Two parallel rows of block magnets stand on a box-section carrier, and the magnets in each row push each other apart with 0.7 kN. We need an end stop that holds both rows and can take up their length tolerance. There is one at each end of two rails, so four a year.

Take the carrier's top and the rail's centre line as datum. The rows' centres are at ±26 mm, and the magnets are 50 mm high. Their ends stop about 35 mm short of the inner face of a sheet cover, which closes the rail's end and whose top leaves 50 mm of height. An M5 screw at the centre, 28 mm up, must hold that cover. The carrier ends 1.5 mm short of the cover's inner face. From inside the carrier, M8 screws come up at ±40 mm, 13.5 mm from its end, and stand 14 mm proud.

A solid bar of 6061, 100 × 30 × 35 mm, fits the space and leaves nearly 5 mm to the magnets. An M8 set screw for each row closes that gap and takes up the tolerance. Its thread runs through the full 30 mm, at ±26 mm and 22 mm up.

The block reaches the cover, and so overhangs the carrier by 1.5 mm. Both rows together try to tip it over the carrier's end: 1,400 N × 22 mm, held by two screws 13.5 mm from that edge, is about 1.1 kN on each M8. Their threads are 17 mm deep and take the 14 mm that stands proud.

A blind M5 thread in the outer face, 28 mm up, holds the cover. The block is sawn from flat bar and drilled and tapped in a jig; no face needs milling.

The model, in CadQuery:

```python
"""Row stop."""

import cadquery as cq

X_MAGNET = (40, 120, 50)
POLE_T = 12
CARRIER_H = 60
ROW_X = (POLE_T + X_MAGNET[0]) / 2
ROW_STOP, ROW_STOP_SCREW, ROW_PUSH_Z = (100, 30, 35), 40, 22
LIP_SCREW_Z = 88
METRIC = {3: (0.5, 3.4, 6.5), 4: (0.7, 4.5, 8), 5: (0.8, 5.5, 10), 6: (1, 6.6, 11), 8: (1.25, 9, 14), 10: (1.5, 11, 18), 12: (1.75, 13.5, 20), 16: (2, 17.5, 26)}
UP = (0, 0, 1)
FRONT = (0, -1, 0)
SIDES = (-1, 1)


def tap(body, points, along, m, depth, blind=0):
    """Tapped holes, drawn at the major diameter; blind: the depth of the tap drill, to its point."""
    core = round(m - METRIC[m][0] + 0.01, 1)
    floor = [(core / 2, depth), (core / 2, blind), (0, blind + 0.3 * core)] if blind else [(0, depth)]
    # A half section of radii and heights, to revolve about z.
    cutter = (
        cq.Workplane("XZ")
        .polyline([(0, 0), (m / 2, 0), (m / 2, depth), *floor])
        .close()
        .revolve(360, (0, 0, 0), (0, 1, 0))
        .val()
    )
    for p in points:
        plane = cq.Plane(origin=p, xDir=(1, 0, 0), normal=along)
        body = body.cut(cq.Workplane(obj=cutter.moved(cq.Location(plane))))
    return body


thick = ROW_STOP[1]
stop = cq.Workplane("XY").box(*ROW_STOP, centered=(True, True, False))
stop = tap(stop, [(s * ROW_STOP_SCREW, 0, 0) for s in SIDES], UP, 8, 17, blind=20)
stop = tap(stop, [(s * ROW_X, thick / 2, ROW_PUSH_Z) for s in SIDES], FRONT, 8, thick)
stop = tap(stop, [(0, thick / 2, LIP_SCREW_Z - CARRIER_H)], FRONT, 5, 11, blind=14)

result = stop
```
